Each of a spraying drone's four nylon legs needs a foot that grips wet ground and spares the leg's end. It should push on by hand, stay on when pulled out of mud, and be replaceable.

Datum: the leg's square-cut end, with z up the leg and x outward.
- Leg at its end: 15 mm in x, from -16.5 to -1.5; 19.8 mm wide. Its edges are chamfered, and its inner side leans 6 degrees inward going up, its outer side 3 degrees.
- Each flank has a pocket from z = 1.75 to 8.25, at least between x = -13.5 and -5.
- Standing load with a full tank: 37 N a foot. A drifting touchdown adds 50 N sideways.
- Mud, stubble, sun and pesticide.
- 800 a year.

Grip and a push fit both call for rubber. EPDM stands sun and water, and 800 a year suit a simple compression mould.

The foot is a shoe 10 mm high with a 3 mm sole under the leg. Its socket is 0.15 mm tight on both flanks and on the inner side. Two beads snap 0.7 mm deep into the leg's pockets. Their undersides are flat, to catch when mud pulls the foot down; their tops slope, so that the foot pushes on easily.

The sole is about 38 mm long and 32 mm wide, well beyond the leg's end in both directions, which spreads the load on soft ground. Two toes point outward with a notch between them, and the top slopes down to their tips.

CAD program (build123d, mm):

```python
"""Foot. z = 0 is the underside of its sole; the leg's end stands at z = 3."""

from build123d import *

ARM_Z = 365
LEG_SEAT_Z = -25
LEG_TOP, LEG_BOTTOM, LEG_HALF = ARM_Z + LEG_SEAT_Z, 3, 9.9
LEG_INNER, LEG_OUTER = (-16.5, -53.5), (-1.5, -20.5)  # at the bottom, at the top
FOOT_H, FOOT_HALF, FOOT_HEEL, FOOT_TOE, FOOT_GRIP = 11, 15, -21, 16, 0.15
FOOT_BEAD, FOOT_BEAD_X, FOOT_BEAD_Z = 0.7, (-13, -5.5), 5
CUT = Mode.SUBTRACT


def area(points):
    return sum(a[0] * b[1] - b[0] * a[1] for a, b in zip(points, [*points[1:], points[0]])) / 2


def outline(points):
    """A face through corners (x, y) or (x, y, radius)."""
    points = list(points) if area(points) > 0 else list(points)[::-1]
    with BuildSketch(mode=Mode.PRIVATE) as sketch:
        Polygon(*[p[:2] for p in points], align=None)
        for p in points:
            if len(p) > 2 and p[2] > 0:
                fillet(sketch.vertices().sort_by_distance((*p[:2], 0))[0], p[2])
    return sketch.sketch


def on_leg(side, z):
    return side[0] + (side[1] - side[0]) * (z - LEG_BOTTOM) / (LEG_TOP - LEG_BOTTOM), z


def foot_socket():
    x0, x1, x2 = LEG_INNER[0], LEG_OUTER[0], on_leg(LEG_INNER, FOOT_H + 1)[0]
    with BuildPart(mode=Mode.PRIVATE) as socket:
        extrude(Plane.XZ * outline([(x0 + FOOT_GRIP, LEG_BOTTOM), (x1 - FOOT_GRIP, LEG_BOTTOM), (x1 - FOOT_GRIP, FOOT_H + 1), (x2 + FOOT_GRIP, FOOT_H + 1)]), LEG_HALF - FOOT_GRIP, both=True)
        for side in (-1, 1):  # beads that snap into the leg's lowest pocket
            bead = [(LEG_HALF, FOOT_BEAD_Z), (LEG_HALF - FOOT_BEAD, FOOT_BEAD_Z), (LEG_HALF - FOOT_BEAD, FOOT_BEAD_Z + 0.6), (LEG_HALF, FOOT_BEAD_Z + 3)]
            extrude(Plane.YZ.offset(FOOT_BEAD_X[0]) * outline([(side * y, z) for y, z in bead]), FOOT_BEAD_X[1] - FOOT_BEAD_X[0], mode=CUT)
    return socket.part


half = ((FOOT_HEEL, FOOT_HALF - 4, 3), (FOOT_HEEL + 6, FOOT_HALF - 1, 3), (0, FOOT_HALF + 1.5, 20), (FOOT_TOE + 3, FOOT_HALF - 2, 0.8), (2, 5, 4))
with BuildPart() as foot:
    extrude(outline([*half, *[(x, -y, r) for x, y, r in half[::-1]]]), FOOT_H)
    extrude(Plane.XZ * outline([(FOOT_HEEL - 5, 0), (FOOT_TOE + 3, 0), (FOOT_TOE + 3, 0.8), (3, FOOT_H - 1, 14), (FOOT_HEEL - 5, FOOT_H - 1)]), 30, both=True, mode=Mode.INTERSECT)
    add(foot_socket(), mode=CUT)

result = foot.part
```
